Two high-voltage coils stand one above the other on a transformer's limb. This part separates them and steadies three leads that rise from the lower one.

Datum: the limb's axis, with x toward the coils' flat nose, and z up.

- Coils: inside radius 153 mm, outside 191 mm, over 270°. Flanks at 45° lead to a nose that stands 19 mm beyond each circle.
- Each coil has a 5 mm oil duct at radius 170, split by 12 upright strips, each 12 mm wide: ten stand every 30° from 45° to 315°, counted from the x axis, and two on the nose at y = ±24. Oil must pass from coil to coil.
- Coils 20 mm apart, with about 9 kV between their inner layers.
- Leads: 9.5 mm across, at x = -240 and y = -8, -40 and -140, laid in from outside. Another at y = 24 must stay free.
- Tank wall at x = -345.
- Endwise force: up to 31 kN.
- Hot oil. 900 a year.

The ring is laminated pressboard, 20 mm thick, which insulates in oil and bears pressure. It covers the coils' full outline, less 1.25 mm of play inside. If the whole 31 kN goes through it, about 35,000 mm² of contact sees 0.9 MPa.

Twelve slots, 6.35 mm wide, lie over the 5 mm oil duct, one between each two strips. Without them the ring would stop the oil halfway up the coils.

A tongue on the side away from the nose reaches x = -254. Its three grooves are 11 mm wide for the 9.5 mm leads and open outward, so a lead is laid in and taped, not threaded. Their lips are rounded by 2 mm to spare the leads' paper. The tongue ends at y = 6, which leaves 13 mm to the free lead, and 10 mm fillets join it to the ring.

The outline is routed. A laser would char the edges, and char conducts.

The part in build123d (millimetres):

```python
"""Middle ring. It parts a phase's two HV coils; the leads that come up from the lower one are taped into the grooves of its tongue."""

import math
from build123d import *

LV_R = 113
LV_OUT = 141
FLANK_TURN, NOSE_R = 45, 12  # toward +x the layers leave the circle and run straight to a flat nose over the LV bars
STRIP_PITCH = 30
STRIP_TURNS = range(FLANK_TURN, 361 - FLANK_TURN, STRIP_PITCH)
HV_R, HV_OUT, HV_H, HV_DUCT_R = 153, 191, 250, 170  # each of a phase's two HV coils
HV_WIRE = (5.3, 2.36)
RING_T = 20
RING_PLAY = 2.5
TONGUE_EDGE = 14
OIL_SLOT_W = 6.35
OIL_SLOT_SWEEP = 18
SLOT_TURNS, FLANK_SLOT_TURNS, NOSE_SLOT_L = [turn + STRIP_PITCH / 2 for turn in STRIP_TURNS[:-1]], (6, 20), 28
BAR_T = 9.53
CLEAT_R = 5
CLEAT_FILLET = 10
GROOVE_W, GROOVE_DEPTH, GROOVE_R, GROOVE_LIP = 11, 10, 5, 2  # each lead is laid into its grooves from the side
LEAD_X = 240
TAP_LEAD_PITCH = 16
FINISH_LEAD_Y = 140
TAP_POSITIONS = 5
BOTH = (1, -1)


def outline(points, plane=Plane.XY):
    """A closed sketch through the points; a third number rounds that corner, a negative one chamfers it."""
    with BuildSketch(plane) as sketch:
        with BuildLine():
            Polyline(*[p[:2] for p in points], close=True)
        make_face()
        for u, v, size in (p for p in points if len(p) == 3):
            corner = sketch.vertices().sort_by_distance((u, v, 0))[0]
            if size > 0:
                fillet(corner, size)
            else:
                chamfer(corner, -size)
    return sketch.sketch


def polar(radius, degrees):
    return radius * math.cos(math.radians(degrees)), radius * math.sin(math.radians(degrees))


def spread(half, count):
    return [-half + 2 * half * k / (count - 1) for k in range(count)]


def pitched(pitch, count):
    return spread(pitch * (count - 1) / 2, count)


def layer(radius, bars=2):
    """The outline of a layer that is wound over so many LV bars."""
    (x, y), nose = polar(radius, FLANK_TURN), radius + bars * BAR_T
    half = y - (nose - x) / math.tan(math.radians(FLANK_TURN))
    with BuildSketch() as sketch:
        with BuildLine():
            CenterArc((0, 0), radius, FLANK_TURN, 360 - 2 * FLANK_TURN)
            Polyline((x, -y), (nose, -half), (nose, half), (x, y))
        make_face()
        fillet(sketch.vertices().group_by(Axis.X)[-1], NOSE_R + radius - (LV_R if bars == 1 else LV_OUT))
    return sketch.sketch


def flank_slots(radii):
    return [[polar(radius / math.cos(math.radians(turn)), s * (FLANK_TURN - turn)) for turn in FLANK_SLOT_TURNS] for s in BOTH for radius in radii]


HV_STRAIGHT_SLOTS = [*flank_slots([HV_DUCT_R]), [(HV_DUCT_R + 2 * BAR_T, s * NOSE_SLOT_L / 2) for s in BOTH]]
MIDDLE_RING_SLOTS = ([HV_DUCT_R], SLOT_TURNS, HV_STRAIGHT_SLOTS)


def oil_slots(radii, turns, straights):
    with BuildSketch() as sketch:
        for radius in radii:
            for turn in turns:
                with BuildLine(mode=Mode.PRIVATE):
                    arc = CenterArc((0, 0), radius, turn - OIL_SLOT_SWEEP / 2, OIL_SLOT_SWEEP)
                SlotArc(arc, OIL_SLOT_W)
        for start, end in straights:
            SlotCenterPoint((Vector(start) + Vector(end)) / 2, end, OIL_SLOT_W)
    return sketch.sketch


TAP_HEIGHTS = [(RING_T + HV_H) / 2 + z for z in spread((HV_H - HV_WIRE[0]) / 2, 3)]
TAP_SPOTS = [(-y, (-1) ** k * TAP_HEIGHTS[k // 2]) for k, y in enumerate(pitched(TAP_LEAD_PITCH, TAP_POSITIONS + 1))]


def lead_grooves(places, edge, floor):
    """The corners (along, across) of a row of round-lipped grooves in a board's edge, in rising order."""
    section = [(-GROOVE_W / 2, edge, GROOVE_LIP), (-GROOVE_W / 2, floor, GROOVE_R), (GROOVE_W / 2, floor, GROOVE_R), (GROOVE_W / 2, edge, GROOVE_LIP)]
    return [(place + along, across, radius) for place in sorted(places) for along, across, radius in section]


TONGUE_YS = [TAP_SPOTS[3][0], TAP_SPOTS[5][0], -FINISH_LEAD_Y]

tip, back, front = -LEAD_X - TONGUE_EDGE, TONGUE_YS[0] + TONGUE_EDGE, TONGUE_YS[-1] - TONGUE_EDGE
grooves = [(x, y, radius) for y, x, radius in lead_grooves(TONGUE_YS, tip, GROOVE_DEPTH / 2 - LEAD_X)[::-1]]
with BuildPart() as middle:
    with BuildSketch() as plan:
        add(layer(HV_OUT))
        add(outline([(0, back), (tip, back, CLEAT_R), *grooves, (tip, front, CLEAT_R), (TONGUE_EDGE - LEAD_X, front, CLEAT_R)]))
        fillet(plan.vertices().filter_by(lambda corner: -HV_OUT <= corner.X < 0), CLEAT_FILLET)
        add(layer(HV_R + RING_PLAY / 2), mode=Mode.SUBTRACT)
        add(oil_slots(*MIDDLE_RING_SLOTS), mode=Mode.SUBTRACT)
    extrude(amount=RING_T)

result = middle.part
```
